Design the housing that joins a drone's motor to its arm. The origin is on the motor's axis at the height of the arm's axis, with x outward and z up.

The arm is a 35 mm tube ending at x = -50.5. A separate cap clamps it from above between x = -100 and -50, with four M3 screws at x = -92 and -81, y = ±23. A 4 mm dowel enters the tube from below at x = -75. The motor's 86 mm flange rests at z = 5.5 on four M4 screws from below, at radius 36.5 and 49, 131, 225 and 315 degrees. A speed controller, 56 x 34 x 12 mm, sits inside at x = 8 and is potted; the motor's plug enters its -y side. A 14 mm square light goes underneath at x = -55. Its 1.6 mm lead runs to the controller, as do two 4.5 mm power leads and a 2.5 mm signal lead, which come out of the tube side by side.

The motor draws cooling air up through the housing. It lifts 150 N and twists with 6 N m. Rain and dust get in. 12,000 a year.

The housing must carry the motor and also cool the controller, so I die cast it in A380. The controller is potted onto the floor, inside a low fence that locates it, and seven fins under the floor shed heat.

Two windows of about 28 x 20 mm flank the controller. They let in the motor's air, drain rain, and let a finger push in the plug.

The floor is 2.5 mm thick. The side wall thins from 3.2 mm at its foot to 2.5 mm at the motor's seat, and the milled rim above is 1.6 mm at its top. The four motor bosses run out into the side wall, and their screw heads sit in pockets open from below. After casting, the motor's seat is milled flat at z = 5.5 inside an 86.1 mm rim that centres the flange.

Toward the arm the casting becomes a half-round cradle. Its lugs are 6 mm thick, enough thread for the cap's M3 screws. A boss holds the dowel in a 3.97 mm hole, a press fit. The dowel keeps the pod from turning on the tube or pulling off, even if the clamp loosens.

The model, in build123d:

```python
"""Pod base."""

import math
from build123d import *

ADD = Mode.ADD
CUT = Mode.SUBTRACT
DRAFT = 0.6
CORE_DRAFT = 3
CLEAR = {3: 3.4, 4: 4.5, 5: 5.5, 6: 6.6}  # clearance holes
CARBON_D = 35
TUBE_PIN = (4, 8)
PIN_SEAT = TUBE_PIN[0] - 0.03
POD_D, POD_BOTTOM, POD_FLOOR, POD_RIM, POD_WALL, SPLIT = 90, -15, -9.5, 10, 2.5, 0.5
CRADLE_START, CRADLE_END, CRADLE_D, LUG_W, LUG_L = -100, -50, 40.6, 53, 26
CLAMP_SCREWS = (-92, -81)
CLAMP_Y = 23
BASE_LUG_Z = -6.5
POD_PIN_X, POD_PIN_Z = -75, -22.5  # the boss for the tube's dowel
FIN_PITCH, FIN_T, POD_LIGHT_X, POD_LIGHT_Z, POD_LEAD_X = 5, 1.6, -55, -21, -33
AIR_INLET = (14, 16.5, 37)  # a window in the floor on each side of the controller: half length, from, to
CARRIER_D = 86
CARRIER_Z = 5.5
MOUNT_R = 36.5
MOUNT_HEAD_Z = 1
ESC_SIZE, ESC_X = (56, 34, 12), 8


def sin(angle):
    return math.sin(math.radians(angle))


def cos(angle):
    return math.cos(math.radians(angle))


def tan(angle):
    return math.tan(math.radians(angle))


def spun(point, angle):
    x, y = point
    return x * cos(angle) - y * sin(angle), x * sin(angle) + y * cos(angle)


def on_circle(radius, angles):
    return [spun((radius, 0), angle) for angle in angles]


def four(x, y):
    return [(x, y), (-x, y), (-x, -y), (x, -y)]


def both_sides(right):
    """A closed outline from its right half, which runs toward +y."""
    return [*right, *[(-x, y) for x, y in reversed(right)]]


def inset(points, by):
    """A counter-clockwise outline moved inward."""
    moved = []
    for before, here, after in zip([points[-1], *points[:-1]], points, [*points[1:], points[0]]):
        a, b = ((Vector(q) - Vector(p)).normalized() for p, q in ((before, here), (here, after)))
        reach = by / (1 + a.dot(b))
        moved.append((here[0] - (a.Y + b.Y) * reach, here[1] + (a.X + b.X) * reach))
    return moved


CLAMP_HOLES = [(x, side * CLAMP_Y) for x in CLAMP_SCREWS for side in (1, -1)]
MOUNT_ANGLES = (49, 131, 225, 315)  # uneven, so that the motor fits one way, with its leads at the plug's side
MOUNT_HOLES = on_circle(MOUNT_R, MOUNT_ANGLES)


def level(z):
    return Plane.XY.offset(z)


def across(x):
    """Sketch coordinates y, z; it faces +x."""
    return Plane.YZ.offset(x)


def outline(plane, points, radius=0):
    with BuildSketch(plane) as sketch:
        with BuildLine():
            Polyline(*points, close=True)
        make_face()
        if radius:
            fillet(sketch.vertices(), radius)
    return sketch.sketch


def prism(plane, points, height, draft=0, radius=0, both=False, mode=ADD):
    extrude(outline(plane, points, radius), abs(height), dir=plane.z_dir * math.copysign(1, height), taper=draft, both=both, mode=mode)


def ruled(*sections, mode=ADD):
    """A faceted body through (plane, points) sections."""
    loft([outline(*section) for section in sections], ruled=True, mode=mode)


def turned(plane, profile, at=((0, 0),), mode=ADD):
    """A (radius, height) profile revolved about the plane's normal, at each place."""
    body = Solid.revolve(outline(Plane.XZ, profile).face(), 360, Axis.Z)
    with Locations(*[plane.location * Pos(x, y) for x, y in at]):
        add(body, mode=mode)


def post(plane, d, height, draft=0, at=((0, 0),), mode=ADD):
    """A round boss or hole, d across at the plane and narrowing away from it."""
    turned(plane, [(0, 0), (d / 2, 0), (d / 2 - abs(height) * tan(draft), height), (0, height)], at, mode)


def bore(plane, d, height, at=((0, 0),), draft=0):
    post(plane, d, height, draft, at, CUT)


def rectangle(x0, x1, y0, y1):
    return [(x0, y0), (x1, y0), (x1, y1), (x0, y1)]


def block(x0, x1, y0, y1, z0, z1, mode=ADD):
    with Locations(((x0 + x1) / 2, (y0 + y1) / 2, (z0 + z1) / 2)):
        Box(abs(x1 - x0), abs(y1 - y0), abs(z1 - z0), mode=mode)


def strip(a, b, width):
    """The outline of a straight rib from a to b."""
    side = (Vector(b) - Vector(a)).normalized().rotate(Axis.Z, 90) * width / 2
    return [(p.X, p.Y) for p in (Vector(a) - side, Vector(b) - side, Vector(b) + side, Vector(a) + side)]


def rib(a, b, width, top, root, draft=DRAFT, mode=ADD):
    """A rib that is width thick at its top and thickens toward its root."""
    ruled((level(root), strip(a, b, width + 2 * abs(top - root) * tan(draft))), (level(top), strip(a, b, width)), mode=mode)


def around(shape, angles, mode=ADD):
    with Locations(*[Rot(0, 0, angle) for angle in angles]):
        add(shape, mode=mode)


def cradle_profile(end):
    """The clamp round the carbon tube, about x; its ends lean for the die."""
    return [(0, CRADLE_START), (CARBON_D / 2, CRADLE_START), (CRADLE_D / 2, CRADLE_START + 0.8), (CRADLE_D / 2, end - 1.2), (CARBON_D / 2 - 2, end), (0, end + 0.9)]


def tube_seat():
    with BuildPart() as seat:
        turned(across(0), [(0, CRADLE_START - 5), (CARBON_D / 2 + 1.5, CRADLE_START - 5), (CARBON_D / 2, CRADLE_START + 0.4), (CARBON_D / 2, CRADLE_END), (0, CRADLE_END + 1.2)])
    return seat.part


def pod_room(by=0):
    """The inside of the pod base; the speed controller is potted in it."""
    r = POD_D / 2 - POD_WALL + by
    return [(0, POD_FLOOR - by), (r - (POD_RIM - POD_FLOOR) * tan(CORE_DRAFT) - 1, POD_FLOOR - by), (r - (POD_RIM - POD_FLOOR - 1) * tan(CORE_DRAFT), POD_FLOOR + 1 - by),
            (r, POD_RIM), (0, POD_RIM)]


def air_inlets(more=0):
    """Cooling air enters by them, and a finger reaches the motor's plug."""
    half, start, end = AIR_INLET
    with BuildPart() as inlets:
        for side in (1, -1):
            prism(level(POD_FLOOR + 2), [(x, side * y) for x, y in inset(rectangle(-half, half, start, end), -more)][::side], -2 - POD_WALL, CORE_DRAFT, 3)
    return inlets.part


def pod_casting(stock=0):
    """stock: left on the bosses that carry the motor."""
    r, under = POD_D / 2, POD_FLOOR - POD_WALL
    with BuildPart() as fins:
        bore_r = r - POD_WALL - 0.5
        turned(level(0), [(0, POD_BOTTOM), (bore_r, POD_BOTTOM), (bore_r - 0.3, under), (0, under)])
        for k in range(-3, 4):
            reach = -POD_LEAD_X - 6 if k == 0 else 36 - abs(k) * 5
            rib((-reach, k * FIN_PITCH), (36 - abs(k) * 5, k * FIN_PITCH), FIN_T, POD_BOTTOM, under, 5, CUT)
    with BuildPart() as boss:  # for a motor screw; it runs out into the wall
        post(level(under), 13.6, CARRIER_Z + stock - under, CORE_DRAFT, [(MOUNT_R, 0)])
        ruled(*[(level(z), rectangle(MOUNT_R, r - 1.9, -half, half)) for z, half in ((under, 6.6), (CARRIER_Z + stock, 5.7))])
    with BuildPart() as fence:  # locates the speed controller
        seat = [(ESC_X + x, y) for x, y in four(ESC_SIZE[0] / 2 + 0.3, ESC_SIZE[1] / 2 + 0.3)]
        prism(level(POD_FLOOR), inset(seat, -2), 1.5, 8, 5)
        prism(level(POD_FLOOR + 1.5), inset(seat, -0.2), -1.5, 8, 3, mode=CUT)
    with BuildPart() as base:
        turned(across(0), cradle_profile(CRADLE_END + 5))
        block(CRADLE_START - 1, 0, -30, 30, -SPLIT, 30, CUT)
        prism(level(-SPLIT), rectangle(CRADLE_START + 1, CRADLE_START + LUG_L, -LUG_W / 2, LUG_W / 2), BASE_LUG_Z + SPLIT, CORE_DRAFT, 3)
        prism(level(-SPLIT), rectangle(CRADLE_END + 1.5, -36, -16, 16), under + SPLIT, CORE_DRAFT)
        prism(level(-CARBON_D / 2), rectangle(POD_LIGHT_X - 7, POD_LIGHT_X + 7, -7, 7), POD_LIGHT_Z + CARBON_D / 2, 5)
        post(level(-CARBON_D / 2), 10, POD_PIN_Z + CARBON_D / 2, 5, [(POD_PIN_X, 0)])
        turned(level(0), [(0, POD_BOTTOM), (r - 1.4, POD_BOTTOM), (r - 0.5, POD_BOTTOM + 1), (r, -SPLIT), (r - 0.35, POD_RIM), (0, POD_RIM)])
        turned(level(0), pod_room(), mode=CUT)
        add(fins.part, mode=CUT)
        add(fence.part)
        add(air_inlets(), mode=CUT)
        around(boss.part, MOUNT_ANGLES)
        bore(level(POD_BOTTOM), 9.6, MOUNT_HEAD_Z - POD_BOTTOM, MOUNT_HOLES, CORE_DRAFT)
        add(tube_seat(), mode=CUT)
        prism(across(CRADLE_END - 1), both_sides([(8.5, -5), (9.4, POD_RIM + 1)]), 13, mode=CUT)  # the way for the leads
    return base.part


with BuildPart() as base:
    add(pod_casting())
    bore(level(CARRIER_Z), CARRIER_D + 0.1, POD_RIM - CARRIER_Z)
    bore(level(MOUNT_HEAD_Z), CLEAR[4], CARRIER_Z - MOUNT_HEAD_Z, MOUNT_HOLES)
    bore(level(-SPLIT), 3, BASE_LUG_Z + SPLIT, CLAMP_HOLES)
    bore(level(POD_FLOOR), 3, -POD_WALL, [(POD_LEAD_X, 0)])
    bore(level(0), PIN_SEAT, POD_PIN_Z, [(POD_PIN_X, 0)])

result = base.part
```
